- Holds down the inner ends of four quadcopter arms, each 5 mm thick, on a base plate below.
- Positions in mm from the plate's centre, x to the tail: arms at 49° to the x axis, each with an M3 screw 39.5 out; four M3 screws on a 30.5 square; one M3 screw at the centre.
- All nine screws come up from below and must find a thread here, with no spanner or loose nut.
- Small flight boards need M2 clearance on a 20 square.
- Columns of 5.2 diameter stand at (26, ±14.5) and (-37, ±12) and must be cleared.
- At full thrust each arm pushes up with 37 N, at worst 46.5 from the centre.
- Mass counts; 1,000 a year.

Only the arm roots need covering, so the plate is a short X with a lobe over each arm. It is routed from 2 mm phenolic laminate.

The threads are knurled M3 press nuts. Their knurls are 4.28 mm across the crests and go into 4.1 mm holes, which have 0.3 mm lead-ins on top. That is a bite of 0.09 mm a side, and a routed hole 0.08 mm oversize still leaves 0.05 mm. A 4.2 mm hole would give only 0.04 mm a side; the same error loses it altogether, and the nut then spins with its screw. The knurls are 1.8 mm long, so in a 2 mm plate they stop short of the arms.

Each lobe ends 46.5 mm from the centre, 7 mm beyond its screw, and is 12.6 mm wide. With 37 N at the tip, the net 8.5 x 2 mm section at the nut hole sees 37 x 7 / 5.67 = 46 MPa. That is acceptable for short loads, but it leaves less reserve than I would like in a crash.

A 7 x 2.5 mm slot in each lobe and four windows round the middle save mass. The outline draws in between the lobes and clears the columns.

CAD program (CadQuery, mm):

```python
"""Clamp plate."""

import math
import cadquery as cq

ARM_ANGLE = 49  # off the centre line: a wide X
STACK, SMALL_STACK = 30.5, 20  # flight stacks: 30.5 mm square M3, 20 mm square M2
M2_CLEAR = 2.1
NUT_HOLE = 4.1  # the knurls are 4.28 across: a bite of 0.09 a side
CLAMP_T = 2
EDGE = 0.5  # chamfer round the plates
LEAD_IN = 0.3  # chamfer where a press nut enters


def polar(length, angle, origin=(0, 0)):
    return origin[0] + length * math.cos(math.radians(angle)), origin[1] + length * math.sin(math.radians(angle))


def on_arm(along, across, *radius):
    """A place on the rear right arm, in the frame's x and y."""
    return (*polar(across, ARM_ANGLE + 90, polar(along, ARM_ANGLE)), *radius)


def mirror_x(corners):
    return [(-x, y, *rest) for x, y, *rest in reversed(corners)]


def mirror_y(corners):
    return [(x, -y, *rest) for x, y, *rest in reversed(corners)]


def both_sides(half):
    """The right half of an outline, and its mirror image on the left."""
    return half + mirror_y([corner for corner in half if corner[1]])


def four_corners(x, y):
    return [(-x, -y), (-x, y), (x, y), (x, -y)]


ARM_SCREW_R = 39.5
ARM_ANGLES = {"front left": 180 + ARM_ANGLE, "front right": 180 - ARM_ANGLE, "rear right": ARM_ANGLE, "rear left": -ARM_ANGLE}
ARM_SCREWS = [polar(ARM_SCREW_R, angle) for angle in ARM_ANGLES.values()]
STACK_SCREWS = four_corners(STACK / 2, STACK / 2)
NUTS = [*ARM_SCREWS, *STACK_SCREWS, (0, 0)]
LOBE_END, LOBE_CORNER, LOBE_TIP_HALF, LOBE_HALF = 46.5, 43, 4, 6.3
CLAMP_QUARTER = [on_arm(26.3, -LOBE_HALF, 14), on_arm(LOBE_CORNER, -LOBE_HALF, 3), on_arm(LOBE_END, -LOBE_TIP_HALF, 2.5),
                 on_arm(LOBE_END, LOBE_TIP_HALF, 2.5), on_arm(LOBE_CORNER, LOBE_HALF, 3), on_arm(23.2, LOBE_HALF, 16)]
CLAMP_OUTLINE = both_sides(CLAMP_QUARTER + mirror_x(CLAMP_QUARTER))
CLAMP_END_WINDOW = both_sides([(7, 2.3, 1.2), (13.3, 7.2, 1.2), (15.5, 6, 1.2), (16.2, 0, 12)])
CLAMP_SIDE_WINDOW = [(0, 6, 1.2), (4.7, 9.2, 1.2), (3.5, 14.6, 1.2), (-3.5, 14.6, 1.2), (-4.7, 9.2, 1.2)]
CLAMP_WINDOWS = [CLAMP_END_WINDOW, mirror_x(CLAMP_END_WINDOW), CLAMP_SIDE_WINDOW, mirror_y(CLAMP_SIDE_WINDOW)]
LOBE_SLOT_R, LOBE_SLOT_L, LOBE_SLOT_W = 30.7, 7, 2.5


def rounded(corners):
    """A closed outline through (x, y, radius) corners."""
    points = [cq.Vector(x, y) for x, y, _ in corners]
    arcs = []
    for i, (_, _, radius) in enumerate(corners):
        corner = points[i]
        back = (points[i - 1] - corner).normalized()
        ahead = (points[(i + 1) % len(points)] - corner).normalized()
        half_angle = back.getAngle(ahead) / 2
        setback = radius / math.tan(half_angle)
        middle = corner + (back + ahead).normalized() * (radius / math.sin(half_angle) - radius)
        arcs.append([(p.x, p.y) for p in (corner + back * setback, middle, corner + ahead * setback)])

    outline = cq.Workplane("XY").moveTo(*arcs[-1][2])
    for start, middle, end in arcs:
        outline = outline.lineTo(*start).threePointArc(middle, end)
    return outline.close()


clamp = rounded(CLAMP_OUTLINE).extrude(CLAMP_T).faces("<Z or >Z").edges().chamfer(EDGE)

for window in CLAMP_WINDOWS:
    clamp = clamp.cut(rounded(window).extrude(CLAMP_T))

for angle in ARM_ANGLES.values():
    slot = (
        cq.Workplane("XY")
        .pushPoints([polar(LOBE_SLOT_R, angle)])
        .slot2D(LOBE_SLOT_L, LOBE_SLOT_W, angle)
        .extrude(CLAMP_T)
    )
    clamp = clamp.cut(slot)

clamp = (
    clamp.faces(">Z").workplane(origin=(0, 0, 0))
    .pushPoints(NUTS)
    .cskHole(NUT_HOLE, NUT_HOLE + 2 * LEAD_IN, 90)
    .faces(">Z").workplane(origin=(0, 0, 0))
    .rarray(SMALL_STACK, SMALL_STACK, 2, 2)
    .hole(M2_CLEAR)
)

result = clamp
```
